- Catches the dirt of a pool robot and lifts out by hand. 24,000 a year.
- Datum: centre of the inlet, on the ribs that carry the basket. "Out" is toward the robot's end.
- Inlet: a soft neck, 177.4 × 27.4 mm at the datum, stands 8 mm up into the basket and must seal.
- A silicone flap, 184 × 42 mm, shuts the inlet from above when flow stops. It is held along its inner edge by a steel strip and three 2.9 × 9.5 mm screws, 70 mm apart and 17.6 mm in from the datum, through 5 mm holes.
- Two filter cloths, 193 × 139 mm, one for each long side.
- A lid closes the top, 150 mm up. Its lips reach 3 mm down inside the rim and 5 mm down outside the long walls. At each end, 7 mm out from the datum, it has a latch with a 20 mm window; the hook lies 30 mm under the rim, 110.6 mm from the middle.
- Room: body wall 32 mm out at the bottom; hatch opening 236 mm long, from 32 mm in to 54 mm out.
- 10 m³/h, 1 kg of wet debris, 0.02 bar when clogged.

The basket should be light, tough when dropped and easy to weld to cloth, so it is moulded in PP with 2 mm walls. It widens upward, from 208 × 57 to 220 × 76 mm, which lets it leave both the mould and the robot.

Each long wall has ten windows of 33 × 63 mm, 412 cm² in all for the cloth. At 10 m³/h the water passes at 0.07 m/s. A clogged cloth pushes a wall outward with about 64 N, so ribs up to 4 mm high stand on the upright bars. On the inner wall they reach 34 mm in, 2 mm past the edge of the hatch opening, so the basket has to be drawn a little outward as it is lifted.

The inlet goes on as a chimney, 32 mm high, so that dirt lies beside it and not on it. Its bore is 0.3 mm smaller a side than the soft neck and seals without a gasket. The flap rests on its top, and three screw posts stand along its inner edge.

Two lugs at each end fit the latch's window and give its hook 1.6 mm of hold.

The model, in CadQuery:

```python
"""Basket. The datum, the centre of the inlet on the ribs, is at (0, 104, 50); +y is out and z is up."""

import math
import cadquery as cq

DRAFT = 1
PILOT = {2.9: 2.3, 3.5: 2.7, 4.2: 3.3}  # cored holes for thread-forming screws
TUB = [(34, 138, 18), (70, 143, 18), (100, 151, 18), (135, 153.5, 20), (166, 178, 42), (250, 179.5, 42)]
FLOOR_Z = TUB[0][0]
INTAKE_Y = 104
INTAKE_L = 174
INTAKE_W = 24
INTAKE_R = 6
NECK_WALL = 2
NECK_BITE = 0.3
SPIGOT_D, PINCH = 5.6, 0.8  # the screw of a soft piece seats on a spigot that is this share of the piece's thickness
BASKET = [(50, 104, 76, 133), (200, 110, 73, 149)]
BASKET_WALL, BASKET_R, BASKET_MIDDLE, CHIMNEY_Z = 2, 6, sum(BASKET[1][2:]) / 2, 82
WINDOWS, WINDOW_SPAN, WINDOW_FROM, WINDOW_TO, BAR = (5, 2), 184, 62, 193, 5  # they reach up to the lid's lips, so that little air stays under it
FLAP = (184, 42, 2)
FLAP_SCREWS = [(x, 86.4) for x in (-70, 0, 70)]
STRIP_Z = CHIMNEY_Z + PINCH * FLAP[2]
BAR_RIB = [(60, 0.3), (95, 4), (150, 4), (193, 0.3)]  # (z, height) of the rib on each upright bar
LATCH_Z = 170
LATCH_BITE = 1.6
LATCH_DRAFT = 0.6
LATCH_LUG_Y = 7


def slope(degrees):
    return math.tan(math.radians(degrees))


def seat(d, mouth, floor, lead=0.4):
    """A bore about z, from height mouth down to floor, with a lead-in chamfer at its mouth."""
    points = [(0, mouth), (d / 2 + lead, mouth), (d / 2, mouth - lead), (d / 2, floor), (0, floor)]
    return cq.Workplane("XZ").polyline(points).close().revolve(360, (0, 0, 0), (0, 1, 0)).val()


def outline(x0, x1, y0, y1, z, r=0):
    """A rectangle at height z, with corners of radius r."""
    wire = cq.Wire.makePolygon([(x0, y0, z), (x1, y0, z), (x1, y1, z), (x0, y1, z)], close=True)
    return wire.fillet2D(r, wire.Vertices()) if r else wire


def slab(x0, x1, y0, y1, z0, z1, r=0, draft=DRAFT):
    """A block of these sizes at z0, which narrows by its draft on the way to z1."""
    less = abs(z1 - z0) * slope(draft)
    return cq.Solid.makeLoft([outline(x0, x1, y0, y1, z0, r), outline(x0 + less, x1 - less, y0 + less, y1 - less, z1, r and max(r - less, 0.3))], True)


def basket_row(z):
    share = (z - BASKET[0][0]) / (BASKET[1][0] - BASKET[0][0])
    return [a + (b - a) * share for a, b in zip(BASKET[0][1:], BASKET[1][1:])]


def basket_body(depth, z0, z1):
    rows = [(z, *basket_row(z)) for z in (z0, z1)]
    return cq.Solid.makeLoft([outline(depth - x, x - depth, y0 + depth, y1 - depth, z, BASKET_R - depth) for z, x, y0, y1 in rows], True)


def intake(grow, z0, z1, draft=DRAFT, size=(INTAKE_L, INTAKE_W)):
    x, y = size[0] / 2 + grow, size[1] / 2 + grow
    return slab(-x, x, INTAKE_Y - y, INTAKE_Y + y, z0, z1, INTAKE_R + grow, draft)


low, (top, x, *_) = BASKET[0][0], BASKET[1]
wide, high = (WINDOW_SPAN + BAR) / WINDOWS[0], (WINDOW_TO - WINDOW_FROM + BAR) / WINDOWS[1]
chimney = NECK_WALL - NECK_BITE - (low - FLOOR_Z) * slope(DRAFT)

basket = cq.Workplane(obj=basket_body(0, low, top))
reach = x + 0.3 + LATCH_BITE + 2 * (top - LATCH_Z) * slope(LATCH_DRAFT)  # two lugs at each end, under which the lid's latch clicks
for y in (BASKET_MIDDLE - LATCH_LUG_Y, BASKET_MIDDLE + LATCH_LUG_Y):
    lug = slab(x - 3, reach, y - 1.1, y + 1.1, top, LATCH_Z + 0.2, 0, LATCH_DRAFT)
    basket = basket.union(lug).union(lug.mirror("YZ"))
basket = basket.cut(basket_body(BASKET_WALL, low + BASKET_WALL, top + 1))

windows = (  # windows for the mesh
    cq.Workplane("XZ", origin=(0, 0, (WINDOW_FROM + WINDOW_TO) / 2))
    .rarray(wide, high, *WINDOWS)
    .rect(wide - BAR, high - BAR)
    .extrude(-200)
    .edges("|Y")
    .fillet(3)
)
basket = basket.cut(windows)

for wall, way in ((1, -1), (2, 1)):  # ribs keep the long walls from bulging
    rows = [(z, basket_row(z)[wall] - way, basket_row(z)[wall] + way * rise) for z, rise in BAR_RIB]
    rib = cq.Solid.makeLoft([cq.Wire.makePolygon([(-1, root, z), (1, root, z), (0.8, tip, z), (-0.8, tip, z)], close=True) for z, root, tip in rows], True)
    basket = basket.union(cq.Workplane().rarray(wide, 1, WINDOWS[0] - 1, 1).eachpoint(rib))

basket = basket.union(intake(chimney + BASKET_WALL, low + 1, CHIMNEY_Z))
for x, y in FLAP_SCREWS:
    basket = basket.union(slab(x - 3.4, x + 3.4, y - 3.4, y + 7, low + 1, CHIMNEY_Z, 3, 0.7))
spigots = cq.Workplane(origin=(0, 0, CHIMNEY_Z)).pushPoints(FLAP_SCREWS).circle((SPIGOT_D - 0.6) / 2).extrude(STRIP_Z - CHIMNEY_Z)
basket = basket.union(spigots)

basket = basket.cut(intake(chimney, low, CHIMNEY_Z + 1)).cut(intake(chimney + 1, low, low + 1.2, 45))
basket = basket.cut(cq.Workplane().pushPoints(FLAP_SCREWS).eachpoint(seat(PILOT[2.9], STRIP_Z, CHIMNEY_Z - 10, 0.3)))
basket = basket.cut(cq.Workplane(origin=(0, 0, low)).pushPoints(FLAP_SCREWS).circle(3.8 / 2).extrude(CHIMNEY_Z - 12 - low, taper=DRAFT))

result = basket
```
